This is the middle of a small servo motor's housing. It joins a front flange to a rear plate, grips the stator and leads its heat away. Depths run rearward from its front end; x and y start at the shaft axis; all in mm.

- Length between flange and plate: 39.2.
- Flange: spigot 48.97 diameter, 1.75 deep; M3 screws at (12.2, −26), (26, 12.2), (−12.2, 26), (−26, −12.2), reaching 6.7 in.
- Rear plate: spigot 50.03 diameter, 2 deep; M3 screws at (±12.2, ±26) and (26, ±12.2), reaching up to 6.1 in.
- Stator: steel, 50 ±0.04 diameter, depth 8.6 to 29.6, entering from the rear. It must stay tight with the housing at 75 °C.
- A 2 × 20 pin at radius 25.3, 150° from +x, keeps the stator from turning.
- Torque 0.7 N m; heat 20 W in still air of 40 °C, with the front flange bolted to an aluminium plate of 200 × 200 × 6.
- Outside: within 65 square.
- 20,000 a year.

The section hardly changes along the length, so I extrude it in 6063-T6, anodise it black, then saw, bore and tap it. The threads stay bare, so the screws can earth it. The pin's groove, 2.05 mm wide, comes with the extrusion.

The bore has three steps. The rear is 50.06 mm, so the stator passes freely. The seat is 49.92 mm with a 1 mm lead-in. At 8.6 mm depth it drops to 49 mm, which leaves a shoulder of 0.46 mm as the stator's stop.

With the seat held to −0.02 mm, the interference is 0.04 to 0.14 mm. At 180 °C the seat grows by 49.9 × 23e-6 × 160 = 0.18 mm, and the stator drops in. At 75 °C the grip loses only 0.03 mm.

Eight lobes give the screws their metal where the round wall alone would be too thin. Threads are 7.5 mm deep. Fine ribs between the lobes add cooling surface at no cost in machining. Even so, the outside sheds only about 0.009 m² × 10 W/m²K × 35 K = 3 W at 75 °C; the rest of the heat leaves through the flange and the rear plate.

The part in CadQuery (millimetres):

```python
"""Body. z runs along the shaft toward the front; the front end lies at z = -8, the rear end at z = -47.2."""

import math
import cadquery as cq

BODY_FRONT, BODY_REAR = -8, -47.2
LEAD_IN = 0.4
M3 = (3, 0.5, 3.4)
DRILL_POINT = 140
PORT_A, PORT_B = 12.2, 26  # the eight screw lobes of the body lie at (+-A, +-B) and (+-B, +-A)
FLANGE_SCREWS = [(PORT_A, -PORT_B), (PORT_B, PORT_A), (-PORT_A, PORT_B), (-PORT_B, -PORT_A)]
PLATE_SCREWS = [(-PORT_A, -PORT_B), (PORT_B, -PORT_A), (PORT_B, PORT_A), (-PORT_A, PORT_B)]
COVER_SCREWS = [(PORT_A, -PORT_B), (PORT_A, PORT_B)]
PORT_THREAD = 7.5
BODY_OCTANT = [(3.2, -28.9, 0.4), (4, -28.3, 0.4), (4.7, -29, 0.4), (5.4, -28.3, 0.4), (6.2, -29.1, 0.4), (7, -28.2, 0.4), (7.9, -29.2, 0.5),
               (9.2, -27.8, 0.6), (10.6, -29, 2.2), (14.1, -29, 2.2), (15.1, -25.8, 0.5), (16.3, -25.8, 0.5), (16.2, -24.5, 0.4), (17.5, -24.4, 0.5),
               (17.3, -23.2, 0.4), (18.5, -23.1, 0.4), (18.4, -21.9, 0.4), (19.3, -21.6, 0.5)]
BODY_BORE, REAR_BORE = 49, 50.06
STATOR_D = 50
SHEET_T = 0.35
SHEETS = 60
STACK_FRONT = -16.6
STACK_L = SHEETS * SHEET_T
STACK_REAR = STACK_FRONT - STACK_L
STATOR_GRIP = 0.08
STATOR_SEAT_D, SEAT_LEAD = STATOR_D - STATOR_GRIP, 1
CLOCK_R = 25.3
CLOCK_ANGLE = 150
CLOCK_GROOVE_W = 2.05


def quadrant(octant):
    """An eighth of an outline and its mirror image about the diagonal."""
    return [*octant, *((-y, -x, r) for x, y, r in reversed(octant) if x != -y)]


def eightfold(octant):
    """The whole outline from one eighth of it."""
    return [corner for k in range(4) for corner in turned(quadrant(octant), 90 * k)]


def turned(corners, angle):
    c, s = math.cos(math.radians(angle)), math.sin(math.radians(angle))
    return [(x * c - y * s, x * s + y * c, r) for x, y, r in corners]


def oblong(x0, x1, y0, y1, r):
    return [(x0, y0, r), (x1, y0, r), (x1, y1, r), (x0, y1, r)]


def profile(corners, z=0):
    """A polygon with rounded corners (x, y, radius), listed anticlockwise."""
    points, bends = [cq.Vector(x, y, 0) for x, y, _ in corners], []
    for k, (_, _, r) in enumerate(corners):
        before = (points[k] - points[k - 1]).normalized()
        after = (points[(k + 1) % len(points)] - points[k]).normalized()
        reach = r * math.tan(before.getAngle(after) / 2)
        bends.append((points[k] - before * reach, points[k] + after * reach))
    first = bends[0][1]
    outline = cq.Workplane("XY", origin=(0, 0, z)).moveTo(first.x, first.y)
    for start, end in bends[1:] + bends[:1]:
        outline = outline.lineTo(start.x, start.y).tangentArcPoint((end.x, end.y), relative=False)
    return outline.close()


def lathed(points, at=(0, 0)):
    """A solid of revolution from its half section (radius, z)."""
    return cq.Workplane("XZ").polyline(points).close().revolve(360, (0, 0), (0, 1)).translate((*at, 0))


def drilled_depth(screw, thread):
    """How deep the tap drill's full diameter goes."""
    return thread + 2 * screw[1]


def drill_point(d):
    return d / 2 / math.tan(math.radians(DRILL_POINT / 2))


def tapped(at, screw, z, way, thread):
    """A blind tapped hole from the face at z, with the tap drill's run-on and point."""
    r, core, deep = screw[0] / 2, (screw[0] - screw[1]) / 2, drilled_depth(screw, thread)
    point = drill_point(2 * core)
    return lathed([(radius, z + way * depth) for radius, depth in [(0, 0), (r, 0), (r, thread), (core, thread), (core, deep), (0, deep + point)]], at)


def clock_groove():
    """The extruded groove for the stator's pin."""
    r = CLOCK_GROOVE_W / 2
    corners = turned(oblong(CLOCK_R - 3, CLOCK_R + r, -r, r, r - 0.05), CLOCK_ANGLE)
    return profile(corners, BODY_REAR).extrude(BODY_FRONT - BODY_REAR)


def body_bores():
    """Half section of the bores from the rear: the plate's spigot, the stator's seat with its lead-in and shoulder, the flange's spigot."""
    rear, seat, front = REAR_BORE / 2, STATOR_SEAT_D / 2, BODY_BORE / 2
    return [(rear + LEAD_IN, BODY_REAR), (rear, BODY_REAR + LEAD_IN), (rear, STACK_REAR - 2 * SEAT_LEAD), (seat, STACK_REAR - SEAT_LEAD),
            (seat, STACK_FRONT), (front, STACK_FRONT)]


front = BODY_BORE / 2
body = (
    profile(eightfold(BODY_OCTANT), BODY_REAR)
    .extrude(BODY_FRONT - BODY_REAR)
    .cut(clock_groove())
    .cut(lathed([(0, BODY_REAR), *body_bores(), (front, BODY_FRONT - LEAD_IN), (front + LEAD_IN, BODY_FRONT), (0, BODY_FRONT)]))
)
for at in FLANGE_SCREWS:
    body = body.cut(tapped(at, M3, BODY_FRONT, -1, PORT_THREAD))
for at in PLATE_SCREWS + COVER_SCREWS:
    body = body.cut(tapped(at, M3, BODY_REAR, 1, PORT_THREAD))

result = body
```
